Between a brass desk lamp's pivot and its lamp holder runs an arm that also carries the flex, a bundle 6 mm across. With the pivot ball's centre as datum, the arm screws into the ball with an M10 × 1 thread, starting 3 mm from the centre and heading outwards 23° above level. It must end 130 mm out and 40 mm up, pointing outwards and down, 36° from plumb, in an adapter that is also tapped M10 × 1. Someone may lean 30 N on the shade's edge, 280 mm from the pivot. The flex is pulled through by hand and must not be cut. We make 1,200 lamps a year.

The thread suggests the tube: 10 mm outside with a 1.5 mm wall, in C260 brass, which bends well. Its 7 mm bore passes the 6 mm flex, and both mouths are chamfered 0.4 mm so the edge can't cut it.

The path is three straights with bends of 35° and 112°. Both use a 32 mm radius, over three diameters, so one former does both and the bore stays open. The first bend lifts the arm and the second turns it over into a swan neck. The end straights, 35.5 and 18.5 mm, leave room for thread and clamping.

The push gives about 8.1 N m at the ball: 109 MPa in the plain tube, but about 205 MPa at the root of the thread. So the tube is used half hard and only stress relieved after bending; solder in the thread helps. A proof load should confirm it.

CAD program (CadQuery, mm):

```python
"""Arm, about the pivot ball's centre: up is +Y, and outwards is -X."""

from math import cos, radians, sin
import cadquery as cq

ARM_D = 10
ARM_WALL = 1.5
ARM_START = 3
ARM_CHAMFER = 0.4  # in both ends of the bore, for the flex
ARM_RISE, ARM_BEND_R = 23, 32
ARM_FEEDS, ARM_BENDS = (35.5, 30.5, 18.5), (35, 112)
ARM_ANGLE = 180 - ARM_RISE

way = cq.Vector(cos(radians(ARM_ANGLE)), sin(radians(ARM_ANGLE)), 0)
start = way * ARM_START


def arm_path():
    """The tube's centre line, about the ball's centre."""
    angle = ARM_ANGLE
    path = cq.Workplane("XY").moveTo(start.x, start.y).polarLine(ARM_FEEDS[0], angle)
    for turn, feed in ((-ARM_BENDS[0], ARM_FEEDS[1]), (ARM_BENDS[1], ARM_FEEDS[2])):
        chord = 2 * ARM_BEND_R * sin(radians(abs(turn) / 2))
        chord_angle = radians(angle + turn / 2)
        angle += turn
        path = path.tangentArcPoint(
            (chord * cos(chord_angle), chord * sin(chord_angle))
        ).polarLine(feed, angle)
    return path.wire()


def tube(path, d, wall):
    return (
        cq.Workplane(cq.Plane(origin=start, xDir=(0, 0, 1), normal=way))
        .circle(d / 2)
        .circle(d / 2 - wall)
        .sweep(path)
    )


arm = tube(arm_path(), ARM_D, ARM_WALL)
rims = [end.innerWires()[0].Edges()[0] for end in arm.faces("%PLANE").vals()]
arm = arm.newObject(rims).chamfer(ARM_CHAMFER)

result = arm
```
